Please design the spacer that keeps two switch decks 44 mm apart. One stands at each end, and a single design should serve both: 6,000 pieces a year. x is from the first pole's middle, y from the decks' middle.

- Both decks run from x = −43 to 245. The rear one's front face is 168 mm high; the front one's back is 126 mm high.
- The rear deck offers 5 mm peg holes, 10 deep, at x = −37 and 231, y = ±77. The lower ones are 6 mm high.
- M5 tie rods at x = −36.5 and 238.5, y = ±52 pass through and clamp the stack for life.
- At the right end only, a 2.5 mm steel tab, y = ±60, comes in from the right as far as x = 228. It lies against the front deck and is clamped too.
- A cover fills x = −22.7 to 224.7.

A cable's pull presses the lower end with a further 250 × 61 / 104 = 147 N. Nearby copper reaches 110 °C.

Lasting clamp force beside copper at 110 °C rules out a thermoplastic, which would creep and let the rods go slack. The support is compression moulded in BMC.

One mould serves both ends. Measured from the piece's left edge, the rod passes at 6.5 mm on the left of the switch and at 13.5 mm on the right. A slot of 13.6 × 6.6 mm, narrowing to 12.7 × 5.7 mm at the back, takes either. The pegs stand 6 mm from that edge, which suits both ends.

The front has a recess 2.2 mm deep and 120.4 mm high, open to the right, for the steel tab. At the left end it stays empty, and the front deck bears on the outer wall and on the strips above and below the recess.

The recess is 0.3 mm shallower than the tab is thick, so that the tab is surely clamped: sheet may come nearly 0.2 mm thinner, and in a recess of 2.5 mm such a tab would lie loose. Here it still stands 0.1 mm proud. The front deck therefore bears on the tab at the right end and stands about 0.3 mm farther off there.

The body is 20 mm wide and fills the room beside the cover. Pockets from the front leave side walls of about 2 to 4 mm and a back of 3.5 mm. The thickest parts left are the bars between the rods' slots and the outer pockets, about 8 mm: they carry the strips under the front deck, and they set the cure time. The pegs are 4.8 mm thick and 4 mm long: they only locate, since the rods hold.

CAD program (build123d, mm):

```python
"""Support. x = 0 is the piece's left edge, which stands at the brief's x = -43 or 225; z runs from the rear deck's front face toward the front deck."""

from math import radians, sin, tan
from build123d import *

DRAFT = 0.6
PLAY = 0.2  # above and below the steel tab; on a peg, across its diameter
SLIP = 0.3  # a side, added to the rod's hole
PLATE = 2.5  # thickness of the steel tab
PROUD = 0.3  # the tab stands so far out of its recess, so that thin sheet is clamped too
DECK_LEFT, DECK_RIGHT, DECK_HALF = -43, 245, 84
DECK_PITCH = 102
SHELL_HALF = 63
WALL = 3.5
BASE_DEPTH = 58
ROD_X = (-36.5, 238.5)
ROD_Y = 52
ROD_HOLE = 6
SUPPORT_WIDTH, SUPPORT_WALL = 20, 2.5
SUPPORT_X = (DECK_LEFT, DECK_RIGHT - SUPPORT_WIDTH)
SUPPORT_DEPTH = DECK_PITCH - BASE_DEPTH
PEG = 5
PEG_INSET = 6
PEG_Y = 77
FLANGE_HALF = 60


def outline(corners, plane=Plane.XY):
    """A sketch through corners (x, y), or (x, y, radius) where they are rounded."""
    if sum(a[0] * b[1] - b[0] * a[1] for a, b in zip(corners, corners[1:] + corners[:1])) < 0:
        corners = corners[::-1]
    turns = []
    for before, corner, after in zip(corners[-1:] + corners, corners, corners[1:] + corners[:1]):
        point, radius = Vector(corner[:2]), sum(corner[2:])
        back, on = (Vector(before[:2]) - point).normalized(), (Vector(after[:2]) - point).normalized()
        half = radians(back.get_angle(on)) / 2
        crown = point + (back + on).normalized() * (radius / sin(half) - radius) if radius else point
        turns.append([point + back * radius / tan(half), crown, point + on * radius / tan(half)] if radius else [point])
    edges = []
    for turn, following in zip(turns, turns[1:] + turns[:1]):
        if len(turn) > 1:
            edges.append(Edge.make_three_point_arc(*turn))
        if (following[0] - turn[-1]).length > 1e-6:
            edges.append(Edge.make_line(turn[-1], following[0]))
    with BuildSketch(plane) as sketch:
        add(Face(Wire(edges)))
    return sketch.sketch


def oblong(x0, x1, y0, y1, radius=0):
    return [(x0, y0, radius), (x1, y0, radius), (x1, y1, radius), (x0, y1, radius)]


def pad(corners, start, end, spots=((0, 0),), twin=False, draft=DRAFT, mode=Mode.ADD):
    """A moulded block that narrows from start to end; twin repeats it below the middle."""
    block = extrude(outline(corners), amount=abs(end - start), taper=draft, mode=Mode.PRIVATE)
    if end < start:
        block = block.mirror(Plane.XY)
    with Locations(*[(x, y, start) for x, y in spots]):
        add([block, block.mirror(Plane.XZ)] if twin else block, mode=mode)


def pocket(corners, start, end, spots=((0, 0),), twin=False, draft=DRAFT):
    pad(corners, start, end, spots, twin, draft, Mode.SUBTRACT)


def boss(diameter, start, end, spots=((0, 0),), plane=Plane.XY, draft=0, mode=Mode.ADD):
    """Round bodies along the plane's normal, which narrow from start to end by the draft."""
    length = abs(end - start)
    places = [plane.location * Pos(x, y, (start + end) / 2) * Rot(180 * (end < start), 0, 0) for x, y in spots]
    with Locations(*places):
        if draft:
            Cone(diameter / 2, diameter / 2 - length * tan(radians(draft)), length, mode=mode)
        else:
            Cylinder(diameter / 2, length, mode=mode)


left, right, room = SUPPORT_WALL, SUPPORT_WIDTH - SUPPORT_WALL, ROD_HOLE / 2 + SLIP
holes = [rod - x for rod, x in zip(ROD_X, SUPPORT_X)]
with BuildPart() as part:
    pad(oblong(0, SUPPORT_WIDTH, -DECK_HALF, DECK_HALF, SUPPORT_WALL), 0, SUPPORT_DEPTH)
    pocket(oblong(left, right, SHELL_HALF, DECK_HALF - WALL, 0.8), SUPPORT_DEPTH, WALL, twin=True)
    pocket(oblong(left + 1, right, WALL / 2, ROD_Y - 2 * WALL, 2), SUPPORT_DEPTH, WALL, twin=True)
    # One slot serves the rod at either end of the deck; the recess takes the steel tab
    pocket(oblong(holes[0] - room, holes[1] + room, ROD_Y - room, ROD_Y + room, ROD_HOLE / 2), SUPPORT_DEPTH, 0, twin=True)
    pocket(oblong(left, SUPPORT_WIDTH + 1, -FLANGE_HALF - PLAY, FLANGE_HALF + PLAY), SUPPORT_DEPTH, SUPPORT_DEPTH - PLATE + PROUD)
    boss(PEG - PLAY, 0, -4, [(PEG_INSET, s * PEG_Y) for s in (1, -1)], draft=DRAFT)

result = part.part
```
